On a thermometer stand, a horizontal arm has to slide and turn on an upright rod and be locked by hand.

- The rod is 10 mm thick and the arm 6 mm, both smooth stainless steel. They cross at right angles without touching.
- Each is locked separately by an M5 thumb screw, 16 mm long under its head, with a grip 26 mm across. The user tightens to about 500 N mm.
- With both screws loose, everything slides with a light push.
- Load: 5 N down on the arm, 130 mm out from the rod.
- Steam, splashes and 70% ethanol.
- We need 20,000 a year.

Two cross holes and two threads fit in one piece of round bar, so I make it from free-cutting brass, 16 mm across and 35 mm long. It is faced, cross-drilled and tapped from both ends, then chrome plated against steam and splashes.

The rod's hole is 10.2 mm and lies 10.5 mm from one end. The arm's is 6.2 mm, 25 mm from that end and square to the first. The 0.2 mm of play lets both slide, and 6.3 mm of solid metal stays between them.

The M5 threads run in along the axis, so each screw presses its rod straight onto the far wall. There is about 5 mm of thread before the rod and nearly 7 mm before the arm. At 500 N mm a screw pushes with roughly 500 / (0.2 x 5) = 500 N. Friction on two faces then holds about 150 N against the 5 N load, and the walls of the holes stop the arm from tilting. The section beside the rod's hole, 50 mm², sees only 10 MPa from the screw's push.

The part in FreeCAD (millimetres):

```python
"""Cross clamp. Along z, from the end that takes the rod's thumb screw."""

import FreeCAD as App
import Part
from FreeCAD import Vector

ROD_D = 10
CHAMFER = 0.3
CLAMP_D = 16
CLAMP_L = 35
CLAMP_ROD = 10.5
CLAMP_ARM = 25
CLAMP_PLAY = 0.2
ARM_D = 6

clamp = Part.makeCylinder(CLAMP_D / 2, CLAMP_L)
rims = [e for e in clamp.Edges if isinstance(e.Curve, Part.Circle)]
clamp = clamp.makeChamfer(CHAMFER, rims)

clamp = clamp.cut(Part.makeCylinder(2.5, CLAMP_ROD))
clamp = clamp.cut(Part.makeCylinder(2.5, CLAMP_L, Vector(0, 0, CLAMP_ARM)))
clamp = clamp.cut(Part.makeCylinder((ARM_D + CLAMP_PLAY) / 2, 2 * CLAMP_D,
                                    Vector(-CLAMP_D, 0, CLAMP_ARM), Vector(1, 0, 0)))
clamp = clamp.cut(Part.makeCylinder((ROD_D + CLAMP_PLAY) / 2, 2 * CLAMP_D,
                                    Vector(0, -CLAMP_D, CLAMP_ROD), Vector(0, 1, 0)))

result = clamp
Part.show(result)
```
